- Keeps a hand that slides round a crane's mast out of the nip between mast and roller, whichever way the boom turns.
- Datum: the axis of the roller's adjusting bush, and the underside of the plate above.
- Mast: 323.85 mm pipe, its centre 186.3 mm from the datum axis. Levelling can bring it 1.5 mm nearer or take it 3.5 mm further off.
- Roller: 50.8 mm in diameter, 31.75 tall; its axis can move 2.5 mm off the datum axis.
- Bush: a 29.94 mm journal, 16 long, passes this part and enters the 15 mm plate. Its 42 mm flange, 3 thick, clamps this part from below; the roller starts 0.8 mm under the flange.
- Load: a knock from a hand or tool.
- Dusty workshop air; 1,600 a year.

There is a nip on each side of the roller, so one strip with two legs bent down covers both. It is laser cut from 2 mm S235, bent, tumbled and zinc plated. With the 15 mm plate it makes 17 mm, 1 mm more than the journal, so the bush's flange grips it.

The legs stand 60 mm apart inside. The roller, at the end of its adjustment, reaches 27.9 mm from the axis and passes with 2 mm to spare. They hang 38 mm down, just past the roller's lower face, and their front edges stand about 3.6 mm from the pipe with the boom level, and 2 to 7 mm over the range of levelling. Whether the widest gap still keeps a fingertip out is to be tested.

The middle widens to a 42 mm eye, as large as the flange, round a 30.5 mm hole. The lower corners are rounded to 3 mm because hands will meet them.

The part in build123d (millimetres):

```python
"""Cam guard."""

from build123d import *

MAST_D = 12.75 * IN
ROLLER_D = 2 * IN
ROLLER_ANGLE = 21
ECCENTRIC, ECCENTRIC_SET = 2.5, 65  # throw, and angle from dead centre at which the boom is level; the tip can be set from -4.5 to +11.5
BUSH_FLANGE_D = 42
MAST_GAP = 3
GUARD_T, GUARD_R, GUARD_HOLE = 2, 2, 30.5  # a bent strip with a leg before each nip of roller and mast
GUARD_SPAN, GUARD_W, GUARD_H, GUARD_FRONT, GUARD_CORNER = 62, 20, 38, 23.5, 3
ROLLER_ORBIT = (MAST_D + ROLLER_D) / 2
ROLLER_PLACES = [Rot(0, 0, side * ROLLER_ANGLE) * Pos(ROLLER_ORBIT, 0) * Rot(0, 0, side * ECCENTRIC_SET) for side in (-1, 1)]
FOLLOWER_HOLES = [(place * Pos(-ECCENTRIC, 0)).position for place in ROLLER_PLACES]


def guard_outline(length):
    """The strip from above, with its eye round the bush; the mast lies toward -x."""
    with BuildSketch() as outline:
        with Locations((GUARD_W / 2 - GUARD_FRONT, 0)):
            RectangleRounded(GUARD_W, length, GUARD_CORNER)
        Circle(BUSH_FLANGE_D / 2)
        with Locations((-FOLLOWER_HOLES[0].length, 0)):
            Circle(MAST_D / 2 + MAST_GAP, mode=Mode.SUBTRACT)
    return outline.sketch


y, z = GUARD_SPAN / 2, -GUARD_T / 2
with BuildPart() as guard:
    with BuildSketch(Plane.YZ):
        with BuildLine():
            FilletPolyline((-y, -GUARD_H), (-y, z), (y, z), (y, -GUARD_H), radius=GUARD_R + GUARD_T / 2)
        trace(line_width=GUARD_T)
    extrude(amount=GUARD_FRONT, both=True)
    with BuildSketch():
        add(guard_outline(2 * GUARD_SPAN))
    extrude(amount=-GUARD_H, mode=Mode.INTERSECT)
    fillet(guard.edges().filter_by(Axis.Y).group_by(Axis.Z)[0], GUARD_CORNER)
    Hole(GUARD_HOLE / 2)

result = guard.part
```
